We need the outer shell of a clean bench's left leg. A flat liner, 726 x 655 mm, closes its inner side.

Positions in mm: x from the bench's centre, y back from the worktop's front edge, z up from the floor.
- Liner: outer face at x -531.2, y 90 to 816, z 70 to 725.
- Outer side: flush with the worktop's end, x -600.
- Top, z 725: carries three worktop beams, 60 wide, at y 115, 290 and 465, and the hood behind y 600.
- Bottom, z 70: a 3 mm sole plate, 62 x 720, lies inside on it and holds four M12 threads at x -565. Castor stems enter at y 150 and 722, levelling feet at y 250 and 802.
- Rear, y 816: service panel screws, M4, at x -542, z 163, 300, 438, 575 and 712.

The bench weighs 1373 N. Pushed until it tips backward, it puts half of that, 687 N, on this leg's rear foot. Quantity: 300 a year.

The shell is a tray of 1.21 mm DC01 steel, open toward the liner: one outer side and four walls 68.8 mm deep. It is laser cut and bent, its relieved corners are welded shut, and the whole base is powder coated. Once the liner is welded on, the leg is a closed box, which resists twisting far better than an open tray when a castor is knocked sideways.

Thin sheet is enough because the load runs along the walls. The rear foot stands only 14 mm from the rear wall, and 687 N on that wall's section gives 687 / (68.8 x 1.21) = 8 MPa. The threads are in nuts welded to the thick sole plate, so the bottom needs only four 13 mm clearance holes for the M12 stems.

Five 5.4 mm holes in the rear wall take pressed-in M4 nuts. They go in before the liner shuts the box, since no hand reaches them afterwards.

The part in CadQuery (millimetres):

```python
"""Left leg."""

import cadquery as cq

T = 1.21
RELIEF, SEAM, LIP = 3.2, 0.2, 20
WIDTH, LEG_W = 1200, 70
SIDE = WIDTH / 2
KNEE = WIDTH / 2 - LEG_W
LEG_Y = 90
BACK_Y = 816
BASE_Z, DECK_Z = 70, 725
SILL_Z, DECK_LIP = 175, 25  # edges of the service opening
FOAM_W = 16
SCREW_IN = LIP - FOAM_W / 2
LEG_X, CASTOR_YS, FOOT_YS = SIDE - LEG_W / 2, (150, 722), (250, 802)
CLINCH_HOLE = {4: 5.4}
SERVICE_H = DECK_Z - DECK_LIP - SILL_Z + 2 * SCREW_IN


def folded(plane, origin, w, h, length):
    """A strip folded up at both ends, w wide and h high outside."""
    return (
        cq.Workplane(plane, origin=origin)
        .moveTo(-w / 2, h)
        .vLineTo(2 * T)
        .tangentArcPoint((2 * T, -2 * T))
        .hLineTo(w / 2 - 2 * T)
        .tangentArcPoint((2 * T, 2 * T))
        .vLineTo(h)
        .hLine(-T)
        .vLineTo(2 * T)
        .tangentArcPoint((-T, -T))
        .hLineTo(-w / 2 + 2 * T)
        .tangentArcPoint((-T, T))
        .vLineTo(h)
        .close()
        .extrude(length / 2, both=True)
    )


def tray(origin, w, d, h):
    """A tray open to +x, with closed and relieved corners; w runs along y and d along z."""
    # drawn as folded; the corners are then welded shut and dressed
    pan = folded("YX", origin, w, h, d - 2 * RELIEF).union(
        folded("ZX", origin, d, h, w - 2 * RELIEF)
    )
    walls = cq.Workplane("YZ", origin=origin).workplane(offset=RELIEF)
    return pan.union(
        walls.rarray(w - T, 1, 2, 1).rect(T, d - 2 * (T + SEAM)).extrude(h - RELIEF)
    ).union(
        walls.rarray(1, d - T, 1, 2).rect(w, T).extrude(h - RELIEF)
    )


shell = tray(
    (-SIDE, (LEG_Y + BACK_Y) / 2, (BASE_Z + DECK_Z) / 2),
    BACK_Y - LEG_Y,
    DECK_Z - BASE_Z,
    LEG_W - T,
)

# castors and feet
shell = shell.cut(
    cq.Workplane("XY", origin=(0, 0, BASE_Z))
    .pushPoints([(-LEG_X, y) for y in CASTOR_YS + FOOT_YS])
    .circle(13 / 2)
    .extrude(2 * T)
)

# clinch nuts beside the service opening
shell = shell.cut(
    cq.Workplane("XZ", origin=(-KNEE - SCREW_IN, BACK_Y, (SILL_Z + DECK_Z - DECK_LIP) / 2))
    .rarray(1, SERVICE_H / 4, 1, 5)
    .circle(CLINCH_HOLE[4] / 2)
    .extrude(2 * T)
)

result = shell
```
